The front wall of a notebook computer, 1.5 mm thick, has an opening 102.4 mm wide and 11.2 high where three audio sockets and two status lamps show; design the piece that fills it. From the middle of the opening's lower edge, the socket noses, 5 mm in diameter, are at x -28, -14 and 0, 5 mm up, and a lamp window of 25 x 6 x 1 mm has to be carried at x 30.5, 5 mm up. The front is bowed and lies 0.7 mm further back at x ±51 than in the middle. Socket bodies begin 2.3 mm behind the foremost point, the edge of their board 2.6 mm (x -40 to 32, 1.3 to 2.5 mm up), and two posts 3 mm wide stand 4.3 mm behind it at x ±52, up to 4.5 mm high. Plugs knock against it daily; it is laid in before the upper half of the case closes over it, down to 1.5 mm above the opening's lower edge. Yearly need: 100,000.

The bowed face, the holes and the seat for the window call for a moulding, and ABS takes the knocks of plugs. The panel is 102 x 11 mm, which leaves 0.2 mm at each end. It is 2 mm thick, about the most that fits in front of the socket bodies.

It needs no screws. A 1.1 mm flange runs 2.5 mm past each end and 2 mm above the top, behind the case wall, so the panel can't come out forwards. Pushed in, the panel first meets the edges of the socket bodies, then at the window the edge of their board after 0.1 mm, and the two posts back up its ends after about 0.4 mm. Socket holes of 5.4 mm leave 0.2 mm round each nose. At the window the back is thickened, so that a recess of 26 x 7 mm can have a flat floor in spite of the bow; the light passes through an opening of 22 x 3.5 mm.

CAD program (CadQuery, mm):

```python
"""Audio panel.

z counts from the underside of the case: the opening's lower edge is at 2.5.
y counts from the middle of the case's depth: the foremost point is at -119.
"""

import cadquery as cq

WIDTH, DEPTH, BOW = 298, 238, 6  # the front edge bows out in the middle
SIDE, REAR = WIDTH / 2, DEPTH / 2
SEAM = 4
DECK = 23
PANEL_W, PANEL_Z0, PANEL_Z1, PANEL_T = 102, 2.5, 13.5, 2
JACKS = (-28, -14, 0)
JACK_Z = 7.5
LENS_X, LENS_W, LENS_H, LENS_Y = 30.5, 25, 6, -117.9


def pad(x, y, w, d, z0, z1):
    return cq.Workplane("XY", origin=(x, y, z0)).rect(w, d).extrude(z1 - z0)


def outline(z0, z1, inset=0):
    """Base and lid seen from above, drawn from level z0 to level z1."""
    x, front = SIDE - inset, inset - REAR
    return (
        cq.Workplane("XY", origin=(0, 0, z0))
        .bezier([(-x, front + BOW), (0, front - BOW), (x, front + BOW)])
        .lineTo(x, REAR - inset)
        .lineTo(-x, REAR - inset)
        .close()
        .extrude(z1 - z0)
    )


def rounded(w, h, r):
    return cq.Sketch().rect(w, h).vertices().fillet(r)


panel = (
    outline(PANEL_Z0, PANEL_Z1)
    .cut(outline(PANEL_Z0, PANEL_Z1, PANEL_T))
    .intersect(pad(0, -REAR, PANEL_W, 20, PANEL_Z0, PANEL_Z1))
)

# lies behind the wall of the case
flange = (
    outline(SEAM + 0.3, PANEL_Z1 + 2, PANEL_T)
    .cut(outline(SEAM + 0.3, PANEL_Z1 + 2, PANEL_T + 1.1))
    .intersect(pad(0, -REAR, PANEL_W + 5, 20, 0, DECK))
    .cut(pad(0, -REAR, PANEL_W - 2.4, 20, 0, PANEL_Z1 - 1.2))
)

lens_seat = (
    cq.Workplane("XZ", origin=(LENS_X, LENS_Y, JACK_Z))
    .placeSketch(rounded(LENS_W + 1, LENS_H + 1, 1.5))
    .extrude(PANEL_T)
)
lens_window = (
    cq.Workplane("XZ", origin=(LENS_X, -REAR, JACK_Z))
    .placeSketch(rounded(LENS_W - 3, LENS_H - 2.5, 1))
    .extrude(-4)
)
jack_holes = (
    cq.Workplane("XZ", origin=(0, -REAR, 0))
    .pushPoints([(x, JACK_Z) for x in JACKS])
    .circle(2.7)
    .extrude(-4)
)

result = (
    panel.union(flange)
    .union(pad(LENS_X, LENS_Y + 0.7, LENS_W + 2, 1.4, SEAM, JACK_Z + 4.2))
    .cut(lens_seat)
    .cut(jack_holes)
    .cut(lens_window)
)
```
